Visitors see a robot's upper arm from the front and from outside, and there it should look smooth and pale. Please cover the left one. Datum: the shoulder's centre, arm hanging.

The arm's frame offers a flat flank 19 mm outboard, with M3 threads 58 and 88 mm below the centre. Keep clear of three things. A drum of 62 mm diameter lies fore and aft through the centre, with a bracket on its inner side; the arm swings about it from 10° inward to 130° outward. A drum of 55 mm on the arm's axis turns by 90° each way between 106 and 153 mm below. Cables hang behind, so leave everything beyond 22 mm behind the axis open.

Stay within 40 mm of the arm's axis. It carries nothing but knocks. It must come off with a hand tool. 30 a year, and no money for tooling.

Thirty a year and no tooling budget rule out a mould, so this is a printed PA12 shell with a 2 mm wall, painted white. Printing also gives me a free surface: a rounded tube, 61 to 67 mm wide, that swells and narrows along the arm.

I cut that tube open at the back and along the inner rear, which frees the cables and lets the cover go on aslant, from the front and outside. What remains wraps the front and the outside. The upper edge slopes: low on the inner side, where the shoulder's bracket comes close, and rising outward to a point beside the shoulder. It clears the 62 mm drum by about 4 mm. The lower end stops at 153 mm, level with the end of the turning drum, and runs about 1.5 mm clear of it.

Two hollow posts of 10 mm reach in to the frame's flank. Their M3 screws bear on a 7 mm floor, and the heads disappear in 6.6 mm wells.

The part in FreeCAD (millimetres):

```python
"""Left upper arm cover."""

import math
import FreeCAD as App
import Part
from FreeCAD import Vector

X, Y, Z = Vector(1, 0, 0), Vector(0, 1, 0), Vector(0, 0, 1)
FAR = 400  # beyond any piece
WALL = 2  # covers
CLEARANCE = 3.4

ARM_HALF = 19
# rows run down a limb: distance, x, x, behind, in front
UPPER_ARM_ROWS = [(8, -28, 33, -30, 30, 2.3), (55, -32, 35, -33, 33, 2.3), (105, -32, 34, -33, 33, 2.2), (153, -31, 31, -31, 31, 2.1)]
SCREW_GRIP = 7
SCREW_SPOTS = [Vector(ARM_HALF + 7, 0, z) for z in (-58, -88)]


def spline(points, start, end):
    """The smooth cubic through points at parameters 0, 1, 2..., with these derivatives at its ends."""
    last = len(points) - 1
    loads = [(points[1] - points[0] - start) * 6]
    loads += [(a - b * 2 + c) * 6 for a, b, c in zip(points, points[1:], points[2:])]
    loads.append((end - points[last] + points[last - 1]) * 6)
    pivots = [2.0]
    for k in range(1, last + 1):
        pivots.append((4 if k < last else 2) - 1 / pivots[k - 1])
        loads[k] = loads[k] - loads[k - 1] * (1 / pivots[k - 1])
    bends = list(loads)
    bends[last] = loads[last] * (1 / pivots[last])
    for k in range(last - 1, -1, -1):
        bends[k] = (loads[k] - bends[k + 1]) * (1 / pivots[k])
    poles = [points[0], points[0] + start * (1 / 3)]
    poles += [p - b * (1 / 6) for p, b in zip(points[1:-1], bends[1:-1])]
    poles += [points[last] - end * (1 / 3), points[last]]
    curve = Part.BSplineCurve()
    curve.buildFromPolesMultsKnots(poles, [4] + [1] * (last - 1) + [4], [float(k) for k in range(last + 1)], False, 3)
    return curve.toShape()


def section(distance, x0, x1, behind, front, n):
    """The outline across a limb at a distance down it. n: 2 an ellipse, 3 full, 6 nearly square."""
    x, half, count, edges = (x0 + x1) / 2, (x1 - x0) / 2, 12, []
    for high in (front, behind):
        fine = []
        for k in range(401):
            t = k * math.pi / 400
            rise = abs(math.sin(t)) ** (2 / n) if 0 < k < 400 else 0
            fine.append(Vector(x + half * math.copysign(abs(math.cos(t)) ** (2 / n), math.cos(t)), -high * rise, -distance))
        run = [0]
        for a, b in zip(fine, fine[1:]):
            run.append(run[-1] + (b - a).Length)
        points, i = [fine[0]], 0
        for k in range(1, count):
            s = run[-1] * k / count
            while run[i + 1] <= s:
                i += 1
            points.append(fine[i] + (fine[i + 1] - fine[i]) * ((s - run[i]) / (run[i + 1] - run[i])))
        points.append(fine[-1])
        way = Vector(0, -math.copysign(run[-1] / count, high), 0)
        edges.append(spline(points, way, way * -1))
    return Part.Wire(edges)


def even(rows):
    """Rows at even steps, on curves that pass through the given ones and never overshoot them: a loft through uneven sections bulges."""
    steps = [math.hypot(b[0] - a[0], max(abs(v - u) for u, v in zip(a[1:5], b[1:5]))) for a, b in zip(rows, rows[1:])]
    rates = [[(v - u) / h for u, v in zip(a, b)] for a, b, h in zip(rows, rows[1:], steps)]
    slopes = [rates[0], *([2 * p * q / (p + q) if p * q > 0 else 0 for p, q in zip(a, b)] for a, b in zip(rates, rates[1:])), rates[-1]]
    out, count = [], min(max(round(sum(steps) / 15), 20), 40)
    for i in range(count):
        s, k = i * sum(steps) / (count - 1), 0
        while k < len(steps) - 1 and s > steps[k]:
            s, k = s - steps[k], k + 1
        t, h = s / steps[k], steps[k]
        out.append([(1 + 2 * t) * (1 - t) ** 2 * a + t * (1 - t) ** 2 * h * p + t * t * (3 - 2 * t) * b + t * t * (t - 1) * h * q
                    for a, b, p, q in zip(rows[k], rows[k + 1], slopes[k], slopes[k + 1])])
    return out


def laid(rows, wall, past):
    """Even rows, moved in by the wall and run past both ends if there is one."""
    if wall:
        moved = []
        for k, r in enumerate(rows):
            a, b = rows[max(k - 1, 0)], rows[min(k + 1, len(rows) - 1)]
            sides = [r[i] + wall * math.hypot(1, (b[i] - a[i]) / (b[0] - a[0])) * (1 if i % 2 else -1) for i in range(1, 5)]
            moved.append((r[0], *sides, r[5]))
        first, last = moved[0], moved[-1]
        rows = [(first[0] - past, *first[1:]), *moved[1:-1], (last[0] + past, *last[1:])]
    return even(rows)


def body(rows, wall=0.0, past=1.0):
    """A smooth solid down a limb through rows. With wall: the room inside, which runs past the open ends."""
    return Part.makeLoft([section(*r) for r in laid(rows, wall, past)], True, False, False, 8)


def prism(points, way):
    """A solid from a closed outline of corners, drawn out along way."""
    return Part.Face(Part.makePolygon(points + points[:1])).extrude(way)


def make_left_upper_arm_cover():
    """Wraps the front and the outside, and rises to a point beside the shoulder."""
    cover = body(UPPER_ARM_ROWS).cut(body(UPPER_ARM_ROWS, WALL))

    top = prism([Vector(x, -FAR, z) for x, z in ((-50, -60), (20, -30), (40, -10), (40, 0), (-50, 0))], Y * (2 * FAR))
    corner = [e for e in top.Edges if (e.CenterOfMass - Vector(20, 0, -30)).Length < 0.01]
    cover = cover.cut(top.makeFillet(40, corner))
    back = prism([Vector(x, y, -FAR) for x, y in ((-60, -34), (14, 20), (60, 20), (60, 60), (-60, 60))], Z * FAR)
    cover = cover.cut(back)

    # Hollow posts from the cover's wall down to the frame, each with a screw at its bottom.
    within = body(UPPER_ARM_ROWS, WALL / 2)
    for spot in SCREW_SPOTS:
        post = Part.makeCylinder(5, 90, spot - X * SCREW_GRIP, X)
        cover = cover.fuse(post.common(within))
    cover = cover.removeSplitter()
    for spot in SCREW_SPOTS:
        cover = cover.cut(Part.makeCylinder(6.6 / 2, 90, spot, X))
        cover = cover.cut(Part.makeCylinder(CLEARANCE / 2, SCREW_GRIP, spot - X * SCREW_GRIP, X))
    return cover


result = make_left_upper_arm_cover()
Part.show(result)
```
